- Glossy black top of a delivery robot, round a display that guests touch. 1,000 a year.
- Datum: drive axle and floor; x sideways, y rearward, mm.
- The white shell leaves a rounded opening, 333 wide and 418 long at its ledge at 839. Above the ledge its wall leans out by 1 in 12. The robot's top is at 850.
- In front the shell is cut away about 294 wide. There the top rounds over and runs down to 826, 0.3 above the edge of a black front panel.
- Display: 243 x 150, centred at y 15, flush. Its flange is at 845, with a seal squeezed to 2 on top.
- A camera looks out in front through a window 66 wide, from 826 to 836.
- Metal roof, upper face at 813, with motors and circuit boards on it: M4 threads at (±70, 150), rubber grommets with an 18 bore, and lips 26 across and 1.5 high, in 22 holes at (±55, −110).
- Guests stand in front, and should see no screws there. Drinks get spilt.

Gloss without paint needs a polished mould, and PC-ABS takes both that finish and knocks. The skin is 3 mm, drawn upward. Its underside at 847 then closes on the display's seal at just the right squeeze.

At the sides and back a rim goes down to the shell's ledge at 839, so hands that lean on the edge there press on the shell and not on the display. The gap to the white shell is 0.3 mm at the ledge, and opens to about 0.65 mm at the surface. In front the skin carries on over the edge as a brow, with a notch for the camera's window.

In front, where guests lean, there is no ledge under the cap's last 100 mm or so. The brow rests on the front panel through 0.3 mm of sealant, but behind it plain pegs would slide down in their grommets, and the skin would sink onto the display's seal. So each peg has four ribs, 34 mm across, that stand on the roof at 813. Their feet are cut back to clear the grommet's lip by 1 mm. With their draft they grow from 1 mm thick at the foot to 1.6 mm at the skin, about half of its 3 mm, to keep sink marks out of the gloss.

Spilt drinks would get in under a dry rim, through an open seam round the brow, and past the screws in open wells. So the rim is bedded on the ledge in a 2 mm bead of neutral alkoxy silicone, which gives off no acid to harm the boards and no oxime to crack the PC-ABS. From its two front ends a 1 mm bead runs on round the brow's edge, against the shell and the front panel; squeezed to 0.3 mm, it fills most of the 3 mm edge. It also runs along under the camera's window, which is glued into its notch all round. The shell and the panel get a film of silicone grease first, so that the beads stick to the cap alone and it still comes off for repairs. What squeezes out of the seams is wiped off. A black rubber plug closes each well at its 11.2 mm mouth.

Only two screws hold the cap, in wells behind the display. In front two hollow pegs of 18.8 mm push into the grommets. They squeeze the rubber's 2 mm wall by a fifth, enough to hold the front down and stop rattles, with no screw in sight. The display's opening is 0.5 mm larger than the display all round, which leaves room for the scatter of the moulding.

The part in CadQuery (millimetres):

```python
"""Top cap."""

import math
import cadquery as cq


def pair(x, y):
    return [(x, y), (-x, y)]


def polar(r, angle, about=(0, 0)):
    return (about[0] + r * math.cos(math.radians(angle)), about[1] + r * math.sin(math.radians(angle)))


LENGTH, WIDTH, HEIGHT = 535, 450, 850
CORNER_R, CORNER_X, CORNER_Y = 150, 67, 107
MIDDLE = 140  # a section that reaches this inset is closed right across
WALL, GAP, LEAN = 3, 0.3, 0.05
CABIN_SEAM_Z = 278
LEDGE_Z = 839
TOP_EDGE_R = 30
CAP_INSET = 58.5
PANEL_X = 147
PANEL_Z = 458
PANEL_Y = -110
BROW_Z = 826
WINDOW_X = 33
WINDOW_TOP = 836
WELL_D, WELL_WALL = 10, 2.5  # screw wells of the mouldings
PLATE = 3
CLEAR = {2.5: 2.9, 3: 3.4, 4: 4.5, 5: 5.5, 6: 6.6}
ROOF_Z = 810
ROOF_TOP = ROOF_Z + PLATE
CAP_SCREWS = pair(70, 150)
CAP_PEGS, PEG_D = pair(55, -110), 18.8  # they squeeze their grommets by a fifth
PEG_RIB, LIP_ROOM = (34, 1), (28, 2.5)  # ribs across each peg, and the room at their feet for the grommet's lip
DISPLAY = (243, 150)
DISPLAY_Y = 15
UP = (0, 0, 1)


def slope(degrees):
    return math.tan(math.radians(degrees))


def outline(*corners):
    """A face through corners (u, v)."""
    return cq.Face.makeFromWires(cq.Wire.makePolygon([cq.Vector(*c) for c in corners], close=True))


def cones(spots, d, start, end, draft):
    """Have the diameter d at start, and widen by the draft toward end."""
    height = abs(end - start)
    solid = cq.Solid.makeCone(
        d / 2, d / 2 + height * slope(draft), height, cq.Vector(0, 0, start), cq.Vector(0, 0, end - start)
    )
    return cq.Workplane("XY").pushPoints(spots).eachpoint(lambda loc: solid.moved(loc))


def footprint():
    """The eight tangent arcs of the footprint: centre, radius, first and last angle."""
    a, b, reach = WIDTH / 2 - CORNER_R, LENGTH / 2 - CORNER_R, CORNER_X**2 + CORNER_Y**2
    side, end = (reach - a * a) / (2 * (a - CORNER_X)), (reach - b * b) / (2 * (b - CORNER_Y))
    u, v = math.degrees(math.atan2(CORNER_Y, CORNER_X + side)), math.degrees(math.atan2(CORNER_Y + end, CORNER_X))
    half = [(-side, 0, WIDTH / 2 + side, -u, u), (CORNER_X, CORNER_Y, CORNER_R, u, v),
            (0, -end, LENGTH / 2 + end, v, 180 - v), (-CORNER_X, CORNER_Y, CORNER_R, 180 - v, 180 - u)]
    return half + [(-x, -y, r, first + 180, last + 180) for x, y, r, first, last in half]


def plan(inset, z):
    return cq.Wire.assembleEdges([
        cq.Edge.makeCircle(r - inset, cq.Vector(x, y, z), cq.Vector(*UP), first, last)
        for x, y, r, first, last in footprint()
    ])


def swept(section):
    """The solid that a section (inset, z) gives when it is led round the footprint."""
    levels = [v.Y for v in section.Vertices() if v.X > MIDDLE - 1]
    low, high = min(levels), max(levels)
    core = cq.Solid.extrudeLinear(plan(MIDDLE, low), [], cq.Vector(0, 0, high - low))
    sectors = []
    for x, y, r, first, last in footprint():
        radial = cq.Plane(
            origin=(*polar(r, first, (x, y)), 0),
            xDir=(*polar(-1, first), 0),
            normal=(*polar(1, first + 90), 0),
        )
        placed = section.moved(cq.Location(radial))
        sectors.append(cq.Solid.revolve(placed, last - first, cq.Vector(x, y, 0), cq.Vector(x, y, 1)))
    return core.fuse(*sectors).clean()


def cabin_inset(z):
    return 21 + (z - CABIN_SEAM_Z) * LEAN


def cabin_dome(depth=0):
    """The section of all that lies a depth under a leaning skin with a rounded top."""
    top, r = HEIGHT - depth, TOP_EDGE_R - depth
    foot = cq.Vector(cabin_inset(CABIN_SEAM_Z) + depth, CABIN_SEAM_Z)
    corner = cq.Vector(cabin_inset(top) + depth, top)
    across, down = cq.Vector(1, 0), (foot - corner).normalized()
    half = across.getAngle(down) / 2
    first = corner + across * (r / math.tan(half))
    middle = corner + (across + down).normalized() * (r / math.sin(half) - r)
    last = corner + down * (r / math.tan(half))
    wire = (
        cq.Workplane("XY")
        .moveTo(last.x, last.y)
        .lineTo(foot.x, foot.y)
        .lineTo(MIDDLE, CABIN_SEAM_Z)
        .lineTo(MIDDLE, top)
        .lineTo(first.x, first.y)
        .threePointArc((middle.x, middle.y), (last.x, last.y))
        .close()
        .val()
    )
    return cq.Face.makeFromWires(wire)


def cap_room():
    """What of the top belongs to the cap: all inside the white rim, and the brow over the black front panel."""
    edge = CAP_INSET + GAP
    x = PANEL_X - GAP
    brow = (
        cq.Workplane("XZ", origin=(0, PANEL_Y - GAP, 0))
        .polyline([
            (x, PANEL_Z), (x, HEIGHT - 16), (x + 13, HEIGHT + 1),
            (-x - 13, HEIGHT + 1), (-x, HEIGHT - 16), (-x, PANEL_Z),
        ])
        .close()
        .extrude(LENGTH)
        .edges("|Y").edges(">>Z[1]").fillet(45)
        .intersect(
            cq.Workplane("XY", origin=(0, 0, BROW_Z))
            .box(2 * WIDTH, 3 * LENGTH, 50, centered=(True, True, False))
        )
    )
    inside = swept(outline((edge, LEDGE_Z), (MIDDLE, LEDGE_Z), (MIDDLE, HEIGHT + 2), (edge + 0.2, HEIGHT + 2)))
    return cq.Workplane(obj=inside).union(brow)


def peg_rib(spot, w, h):
    """A rib, drafted, from the roof up into the skin."""
    height = HEIGHT - 1 - ROOF_TOP
    grow = 2 * height * slope(0.5)
    return (
        cq.Workplane("XY", origin=(*spot, ROOF_TOP))
        .rect(w, h)
        .workplane(offset=height)
        .rect(w + grow, h + grow)
        .loft(ruled=True)
    )


rim = outline((0, LEDGE_Z), (CAP_INSET + 3, LEDGE_Z), (CAP_INSET + 3.5, HEIGHT), (0, HEIGHT))
skin = cabin_dome().cut(cabin_dome(WALL).cut(rim)).Faces()[0]
cap = cq.Workplane(obj=swept(skin)).intersect(cap_room())  # the rim and the brow's edge are bedded in silicone

window = (
    cq.Workplane("XZ", origin=(0, -150, 0))
    .polyline([
        (WINDOW_X + 1, BROW_Z), (WINDOW_X, WINDOW_TOP),
        (-WINDOW_X, WINDOW_TOP), (-WINDOW_X - 1, BROW_Z),
    ])
    .close()
    .extrude(LENGTH - 150)
    .edges("|Y").edges(">Z").fillet(4)
)
display = (
    cq.Workplane("XY", origin=(0, DISPLAY_Y, 0))
    .rect(DISPLAY[0] + 1, DISPLAY[1] + 1)
    .extrude(HEIGHT + 1)
    .edges("|Z").fillet(6.5)
)
cap = cap.cut(window).cut(display)

# Drafted screw wells down to the plate that they bear on, closed with rubber plugs
screw_holes = (
    cq.Workplane("XY", origin=(0, 0, ROOF_TOP - WALL))
    .pushPoints(CAP_SCREWS)
    .circle(CLEAR[4] / 2)
    .extrude(2 * WALL)
)
cap = (
    cap.union(cones(CAP_SCREWS, WELL_D + 2 * WELL_WALL, ROOF_TOP, HEIGHT - 1, 1))
    .cut(cones(CAP_SCREWS, WELL_D, ROOF_TOP + WELL_WALL, HEIGHT + 8, 1))
    .cut(screw_holes)
)

# The pegs carry the front, where there is no ledge
for spot in CAP_PEGS:
    cap = cap.union(peg_rib(spot, *PEG_RIB)).union(peg_rib(spot, *PEG_RIB[::-1]))
cap = (
    cap.cut(cones(CAP_PEGS, LIP_ROOM[0], ROOF_TOP + LIP_ROOM[1], ROOF_TOP - 1, 1))
    .union(cones(CAP_PEGS, PEG_D, ROOF_Z - 2, HEIGHT - 1, 0.5))
    .cut(cones(CAP_PEGS, PEG_D - 2.6, ROOF_Z - 2, HEIGHT - WALL, -0.5))
)

result = cap
```
